Needed: the closing plate for a small air box on a therapy glove, which also takes the air in.

- The box is ABS. Its recess is round-ended, 53.8 × 10.8 mm, with a ledge round an opening of 51.8 × 8.8 mm. A ridge 0.6 mm wide and 0.4 mm high runs all round on the ledge, as the energy director for an ultrasonic weld. The joint is permanent and air-tight.
- Two silicone tubes, 8 × 4 mm, leave the outer face square to it, 24 mm apart and centred on the plate's length. They are pushed on without clamps.
- One is the 1.2 m supply hose, which gets tugged in use. The other is a short loop that doesn't.
- Air from -60 to +120 kPa; air ways of 2 mm or more.
- 20,000 a year.

The plate is 53.4 × 10.4 mm, which leaves about 0.2 mm all round in the recess, and 1.6 mm thick. Across the 8.8 mm opening, 120 kPa bends it to 0.75 × 0.12 × 8.8² / 1.6² = 2.7 MPa, which is little for ABS. The same plastic as the box lets the two be welded ultrasonically.

Both tubes get barbs moulded in one piece with the plate. The loop's is 5.5 mm long with one 5 mm ridge. The hose's is twice as long, with three ridges of 5.4 mm, because it is tugged. I still expect the hose to slip off at about 10 N, so that needs a test.

The air ways start at 2.5 mm and narrow slightly toward the plate, so their core pins draw. In the injection mould two slides form the ridges. The gate sits in the middle of the inner face, clear of the weld.

CAD program (OpenSCAD, mm):

```openscad
// Manifold lid.

$fn = 96;

BARB_L = 5.5;  // for the tube's 4 mm bore
BARB_STEM_D = 4.6;
BARB_D = 5;
BARB_TIP_D = 4;
AIR_D = 2.5;
PIN_TAPER = 0.011;
HOSE_BARB_L = 2 * BARB_L;  // the hose is tugged, so the barbs at its ends have three ridges and are so much thicker
HOSE_BARB_OVER = 0.4;
MANIFOLD_L = 56;
MANIFOLD_T = 13;
WALL = 1.6;
INLET_PITCH = 24;
LID_STEP = 1;
LID_PLAY = 0.2;
eps = 0.01;

// A barb for 4 mm bore, from its root at z = 0 up to its tip.
module barb(length = BARB_L, over = 0) {
    pitch = BARB_L / 2;
    stem_r = (BARB_STEM_D + over) / 2;
    ridge_r = (BARB_D + over) / 2;
    ridges = [
        for (k = [1 : round(length / pitch) - 1])
            each [[stem_r, k * pitch - 0.3], [ridge_r, k * pitch]]
    ];
    rotate_extrude()
        polygon(concat(
            [[0, -eps], [stem_r, -eps], [stem_r, 0]],
            ridges,
            [[BARB_TIP_D / 2, length], [0, length]]
        ));
}

// An air way that narrows from its mouth at the barb's tip, through the lid.
module air_pin(length) {
    translate([0, 0, -WALL - eps])
        cylinder(
            h = length + WALL + 2 * eps,
            r1 = AIR_D / 2 - PIN_TAPER * (length + WALL + eps),
            r2 = AIR_D / 2 + PIN_TAPER * eps
        );
}

LID_BARBS = [  // for the hose and for the thumb's loop
    [-INLET_PITCH / 2, HOSE_BARB_L, HOSE_BARB_OVER],
    [INLET_PITCH / 2, BARB_L, 0]
];

// The manifold's section, drawn in from its widest outline.
module oval(inset) {
    hull()
        for (side = [-1, 1])
            translate([side * (MANIFOLD_L - MANIFOLD_T) / 2, 0])
                circle(d = MANIFOLD_T - 2 * inset);
}

difference() {
    union() {
        rotate([90, 0, 90])
            linear_extrude(WALL)
                oval(WALL - LID_STEP / 2 + LID_PLAY);
        for (b = LID_BARBS)
            translate([0, b[0], 0])
                rotate([0, -90, 0])
                    barb(b[1], b[2]);
    }
    for (b = LID_BARBS)
        translate([0, b[0], 0])
            rotate([0, -90, 0])
                air_pin(b[1]);
}
```
